- Holds a rope pulley at the top of a hollow post. The rope joins a sliding window, in front of the post, to a counterweight inside it.
- Datum: the post's front face, the rope's plane and the pulley's height.
- The rope, 2 mm thick, runs 15 mm in front of the face and 29 mm behind it.
- Pulley: 22 mm to the rope's centre, 25 mm rim radius, hub 12 mm wide, M5 axle screw.
- It dips through an opening in the face, from 14 mm inboard to 15 mm outboard and 38 mm up and down.
- Two M5 studs stand 26 mm outboard, 14 mm above and below the pulley's height. There is room to 45 mm outboard.
- Each rope pulls 68 N, so 136 N on the pulley.
- The rope must not jump off when it goes slack.
- One bracket on each side, 4,000 a year.

The rope's two runs put the pulley's centre 7 mm behind the post's face. An angle bracket gets it there: a foot bolted on the face, and a flange that goes back through the opening beside the pulley.

It is 3 mm 304, laser cut, bent once, then drilled and tapped. The flange's face lies 6 mm from the rope's plane, exactly half the hub's width, so the hub bears on it. The pull acts 7.5 mm from the flange's middle: 136 × 7.5 = 1020 N mm. On the 17 mm left beside the axle's thread that is about 40 MPa.

A screw across the top of the pulley, 1 mm off the rim, keeps the 2 mm rope in its groove. The flange is tapped for it at both ends, 28.4 mm from the axle. One piece, turned round, then serves left and right. At 72 mm long the flange still passes the 76 mm opening.

CAD program (build123d, mm):

```python
"""Pulley bracket. x runs outboard from the rope's plane, y up the post from the pulley's height, z forward from the post's face."""

from itertools import pairwise
from build123d import *

T = 1.5
T_FRAME = 3
M5 = 5.5
SIDES = (-1, 1)  # left, right
GLASS, GLASS_W = (1306, 700, 6), 12  # the sliding window; its back face is at z = GLASS_W
PULLEY_R = 22
KEEPER = 28.4, -9  # y, z: a screw 1 mm off the rim keeps the rope in its groove
ROPE_W = GLASS_W + GLASS[2] / 2
BRACKET_STUDS = [(26, -14), (26, 14)]  # from the pulley


def folded(*points, t=T, r=None):
    """Sketches the section of a folded sheet. It lies left of the line through the points; r: inside radii."""
    line = [Vector(p) for p in points]
    left = [(b - a).normalized().rotate(Axis.Z, 90) for a, b in pairwise(line)]
    other = [p + (m + n) * (t / (1 + m.dot(n))) for p, m, n in zip(line, left[:1] + left, left + left[-1:])]
    with BuildSketch() as section:
        Polygon(*line, *other[::-1], align=None)
        for k, radius in enumerate(r or [t] * (len(line) - 2), 1):
            corners = (other[k], line[k]) if left[k - 1].cross(left[k]).Z > 0 else (line[k], other[k])
            for corner, size in zip(corners, (radius, radius + t)):
                fillet(section.vertices().sort_by_distance(corner)[0], size)
    add(section.sketch)


with BuildPart() as bracket:
    with BuildSketch(Plane.XZ):
        folded((36, T_FRAME), (6, T_FRAME), (6, -19), t=T_FRAME)
    extrude(amount=36, both=True)
    with Locations(*BRACKET_STUDS):
        Hole(M5 / 2)
    with Locations(Plane.YZ), Locations((0, ROPE_W - PULLEY_R), *[(s * KEEPER[0], KEEPER[1]) for s in SIDES]):
        Hole(2.5)  # tapped M5

result = bracket.part
```
